We need 1,600 bearings a year for the folding hinges of a cargo drone, one at the top and one at the bottom of each. An aluminium knuckle, 54 mm high with a 15 mm reamed hole, turns between two fork ears 56 mm apart. The steel hinge pin measures 11.96 mm. Your part must keep the knuckle off both pin and ears, and must stay in the knuckle. At full thrust the lower one is pressed against its ear with 9.9 kN; a 1 g sideways jolt adds 0.45 kN across the pin. The hinge turns by hand a few times a day, unloaded, in rain and dust, and nobody will oil it on site. Keep the knuckle's total end play near 0.1 mm.

A flanged bush takes both loads in one piece. Phosphor bronze stands the pressure and the weather, and turning finishes it in one clamping.

The flange sets the end play: two of 0.95 mm on a 54 mm knuckle leave 0.1 mm between the ears. At 24 mm diameter it bears 9.9 kN on about 340 mm2, or 29 MPa. The barrel is 15 mm long, so the sideways load is only 450 N / (12 x 15 mm) = 2.5 MPa.

The outside is turned to 15.04 mm for a press fit in the reamed hole, and its first millimetre tapers so that it starts straight. Pressing squeezes the bore, by an estimated 0.03 mm. I therefore turn it to 12.03 mm, so that it closes to about 12.00 and leaves some 0.04 mm of play on the pin, with no reaming after assembly.

The model, in build123d:

```python
"""Hinge bush."""

import math
from build123d import *

def sin(degrees):
    return math.sin(math.radians(degrees))


def tan(degrees):
    return math.tan(math.radians(degrees))


LEAD_IN = 0.5
HINGE_PIN_D = 12
BUSH_D, BUSH_L, BUSH_FLANGE_D, BUSH_FLANGE_T = 15, 15, 24, 0.95
BUSH_BORE = HINGE_PIN_D + 0.03  # it closes to H7 as the bush is pressed in


def rounded_path(points, closed=True):
    """Lines through (x, y) or (x, y, corner radius), with an arc at each rounded corner: (start, end) and (start, middle, end)."""
    corners = []
    for k, point in enumerate(points):
        here = Vector(*point[:2])
        if len(point) < 3 or not point[2]:
            corners.append((here,))
            continue
        back, on = ((Vector(*points[j % len(points)][:2]) - here).normalized() for j in (k - 1, k + 1))
        half = math.degrees(math.acos(back.dot(on))) / 2
        run = point[2] / tan(half)
        corners.append((here + back * run, here + (back + on).normalized() * point[2] * (1 / sin(half) - 1), here + on * run))
    parts = []
    for corner, following in zip(corners, corners[1:] + corners[:closed]):
        parts += [corner] * (len(corner) == 3) + [(corner[-1], following[0])] * ((following[0] - corner[-1]).length > 1e-6)
    return parts


def outline(points, plane=Plane.XY):
    """A sketch from corners (x, y) or (x, y, radius)."""
    with BuildSketch(plane) as sketch:
        with BuildLine():
            for part in rounded_path(points):
                (Line if len(part) == 2 else ThreePointArc)(*part)
        make_face()
    return sketch.sketch


def turned(points, axis="z", mode=Mode.ADD):
    """Revolves corners (radius, place along the axis) about x or z."""
    revolve(outline(points, Plane.XZ if axis == "z" else Plane.YX), Axis.Z if axis == "z" else Axis.X, mode=mode)


BUSH_PROFILE = [
    (BUSH_BORE / 2, -BUSH_L), (BUSH_D / 2 - LEAD_IN, -BUSH_L), (BUSH_D / 2 + 0.02, 1 - BUSH_L), (BUSH_D / 2 + 0.02, 0),
    (BUSH_FLANGE_D / 2, 0), (BUSH_FLANGE_D / 2, BUSH_FLANGE_T), (BUSH_BORE / 2, BUSH_FLANGE_T),
]

with BuildPart() as bush:
    turned(BUSH_PROFILE)

result = bush.part
```
